A servo tips a bait tray through a coupling that forgives misalignment. This part is the servo's half.

Take the servo boss's end face as datum. The output spline stands 4 out of it: 25 teeth, 5.9 over the tips, 5.4 at the roots. The coupling's floating disc is nylon, 15 in diameter, and its near face lies 7.2 from the datum. On that face is a straight tongue, 3.75 wide and 2.25 high, right across the disc. It must slide sideways while it drives.

Stall torque is 1.67 N m, in either direction. Disc and servo trap the part endways, so it needs no screw. The nearest wall is 10.6 from the axis. The surroundings are damp but enclosed. We need 240 a year.

The hub has to turn a small spline into a sliding drive within 7.2 mm. It is 7 long, which leaves 0.2 of end play.

The spline is the tight spot. At a mean radius of 2.8, 1.67 N m is about 590 N, shared by 25 teeth 0.25 deep over 3.8 of engagement: some 25 MPa. Aluminium 6061-T6 carries that easily. The spline is broached right through, so the broach can run out.

At the other end a slot 4 wide and 2.5 deep crosses the whole face. It gives the tongue 0.25 of play in width and in depth, so the disc slides without binding. Slot and engaged spline together take 6.3 of the length and do not overlap.

The outside is 16, just over the disc's 15, so the tongue bears right out to its ends, where its lever is longest. It is turned first, then broached and milled.

The part in build123d (millimetres):

```python
"""Servo hub. The Oldham coupling's hub on the servo; its slot runs along x.

z = 0 is the slotted face, against the disc; z runs toward the servo, whose boss ends at z = 7.2."""

from math import cos, radians, sin
from build123d import *

def sind(angle):
    return sin(radians(angle))


def cosd(angle):
    return cos(radians(angle))


COUPLER_D = 16
HUB_L = 7
SLOT_W = 4
SLOT_DEPTH = 2.5
SPLINE_TEETH, SPLINE_D, SPLINE_ROOT, SPLINE_PLAY = 25, 5.9, 5.4, 0.01
LOW = (Align.CENTER, Align.CENTER, Align.MIN)


def spline_points(play=0.0):
    """The 25-tooth servo spline."""
    radii = (SPLINE_D / 2 + play, SPLINE_ROOT / 2 + play)
    return [(radii[k % 2] * cosd(180 * k / SPLINE_TEETH), radii[k % 2] * sind(180 * k / SPLINE_TEETH)) for k in range(2 * SPLINE_TEETH)]


with BuildPart() as hub:
    Cylinder(COUPLER_D / 2, HUB_L, align=LOW)
    chamfer(hub.edges().filter_by(GeomType.CIRCLE), 0.5)
    with BuildSketch():
        Polygon(*spline_points(SPLINE_PLAY), align=None)  # 25-tooth servo spline
    extrude(amount=HUB_L, mode=Mode.SUBTRACT)
    Box(COUPLER_D, SLOT_W, SLOT_DEPTH, align=LOW, mode=Mode.SUBTRACT)

result = hub.part
```
